This fitting joins a show spacecraft's dummy dish to the lower end of its 11 mm mast tube, which leans 4° so that its foot is forward, while the dish must look straight ahead. The datum is the point where the dish's axis meets the tube's: the tube ends 8 mm above it, and the dish's flat back stands 14 mm in front of it, held by an M4 screw through a 4.5 mm hole in its centre. The dish is 148 mm across and weighs under 0.1 kg with its feed, it may be taken off for transport, and one fitting is made a year for indoor use.

Two axes meet here at 86° instead of a right angle, which is awkward to drill and free to print. I make the fitting in nylon powder and put the 4° into the boss, so the dish needs no wedge.

The body is a slightly tapered stem, 17 mm across at the top. Its 11.2 mm bore is 14 mm deep, leaves 0.1 mm all round for glue, and ends on a floor where the tube has to stop. The wall there is at least 2.6 mm. The stem runs on 28 mm below the dish's axis.

A 14 mm boss reaches forward to the dish's back. Since the dish comes off for transport, a thread cut in nylon would wear, so a 5 mm hole, 9.5 mm deep, takes a melted-in M4 insert 8 mm long. Between that hole and the tube's floor remain 5.8 mm of nylon.

The part in FreeCAD (millimetres):

```python
"""Dish socket."""

import FreeCAD as App
import Part
from FreeCAD import Vector

GLUE_GAP = 0.1
INSERT_D = 5
INSERT_L = 8
DISH_LEAN = 4
DISH_MAST_D = 11
DISH_MAST_L = 130
DISH_DROP = 138
DISH_BACK = 14

# The tapered body, with its rims chamfered by 1 and 0.6 along the wall
bottom = Vector(7.5, 0, -28)
top = Vector(8.5, 0, 22)
wall = top - bottom
wall.normalize()
low = bottom + wall * 1
high = top - wall * 0.6

socket = Part.makeCone(bottom.x - 1, low.x, low.z - bottom.z, Vector(0, 0, bottom.z))
socket = socket.multiFuse([
    Part.makeCone(low.x, high.x, high.z - low.z, Vector(0, 0, low.z)),
    Part.makeCone(high.x, top.x - 0.6, top.z - high.z, Vector(0, 0, high.z)),
])

# The leaning boss and the hole for its insert
boss = App.Rotation(Vector(0, 1, 0), -DISH_LEAN).multVec(Vector(-1, 0, 0))
socket = socket.fuse(Part.makeCylinder(7, DISH_BACK, Vector(0, 0, 0), boss)).removeSplitter()
socket = socket.cut(Part.makeCylinder(INSERT_D / 2, INSERT_L + 1.5, boss * DISH_BACK, boss * -1))

# The mast's hole, down from the top
depth = 22 - (DISH_DROP - DISH_MAST_L)
socket = socket.cut(Part.makeCylinder(DISH_MAST_D / 2 + GLUE_GAP, depth, Vector(0, 0, 22 - depth)))

result = socket.removeSplitter()
Part.show(result)
```
